The cables of a painting robot enter through a box-shaped steel cap on the rear of its base. This part forms the cap's sealing rim.

- Cap: folded from 1.5 mm steel sheet, 238 × 236 mm outside, with four open corners. Its wall edges are welded to this part and to each other.
- Seal: a foam frame, 6 mm thick, pressed to 4 mm against the base's flat milled face.
- Four hexagon posts, 8 mm across flats, stand inside the cap at the corners of a 204 × 202 mm rectangle. They pull the cap on and set the gap, and must pass freely.
- Nothing may stand outside the cap's walls.
- Purge air at 5 kPa inside, solvent mist outside; painted after welding.
- Quantity: 150 a year.

The folded edges of 1.5 mm sheet are too narrow to press foam evenly, and four open corners won't line up by themselves. A separate flat ring solves both: it lies on a table, the walls are set on it, and the weld joins everything in one plane.

It is DC01, like the cap, so the two weld alike. At 2 mm it is a little thicker than the walls, which helps it stay flat under the seam. One laser cut makes it.

Outside it measures 238 × 236 mm, flush with the walls. The ring is 10 mm wide and lies wholly inward, which gives the foam a broad face. The opening of 218 × 216 mm still passes the hexagon posts with at least 2 mm to spare. A wider ring would soon foul them.

It has no screw holes, since the posts do the clamping, and so no holes to seal. The inner corners are rounded to 3 mm, and the edges are broken by 0.25 mm for the paint.

CAD program (build123d, mm):

```python
"""Cap flange."""

from functools import cache
from build123d import *

X, Y, Z = Vector(1, 0, 0), Vector(0, 1, 0), Vector(0, 0, 1)
EDGE_BREAK = 0.25  # cut metal that is too large to tumble is dressed by hand before painting
CAP_WIDTH = 238
CAP_DEPTH = 236
CAP_FLANGE = 10
CAP_FLANGE_THICK = 2


def facing(way, x=0, y=0, z=0, turn=0):
    """A place at x, y, z whose own Z points that way."""
    return Plane((x, y, z), x_dir=Y if abs(way.X) > 0.5 else X, z_dir=way).location * Rot(0, 0, turn)


def placed(solid, places, mode):
    add([solid.moved(place) for place in (places if isinstance(places, list) else [places])], mode=mode)


def oblong(length, width, corner, x=0, y=0):
    with BuildSketch() as sketch:
        with Locations((x, y)):
            RectangleRounded(length, width, corner)
    return sketch.sketch.face()


def prism(face, on, low, high, mode=Mode.ADD):
    placed(Solid.extrude(face.moved(Pos(0, 0, low)), Z * (high - low)), on, mode)


def dressed(part, axis=Axis.Z):
    """Breaks the cut edges at both ends along that axis, but for those of small holes."""
    ends = part.faces().sort_by(axis)
    chamfer([edge for face in (ends[0], ends[-1]) for wire in face.wires() if wire.length > 40 for edge in wire.edges()], EDGE_BREAK)


TOP = facing(Z)


def cap_rim(thick):
    prism(oblong(CAP_WIDTH, CAP_DEPTH, 1), TOP, 0, thick)
    prism(oblong(CAP_WIDTH - 2 * CAP_FLANGE, CAP_DEPTH - 2 * CAP_FLANGE, 3), TOP, 0, thick, Mode.SUBTRACT)


@cache
def make_cap_flange():
    """Lies on a flat table while the cap's four walls are welded to it, and to each other."""
    with BuildPart() as part:
        cap_rim(CAP_FLANGE_THICK)
        dressed(part)
    return part.part


result = make_cap_flange()
```
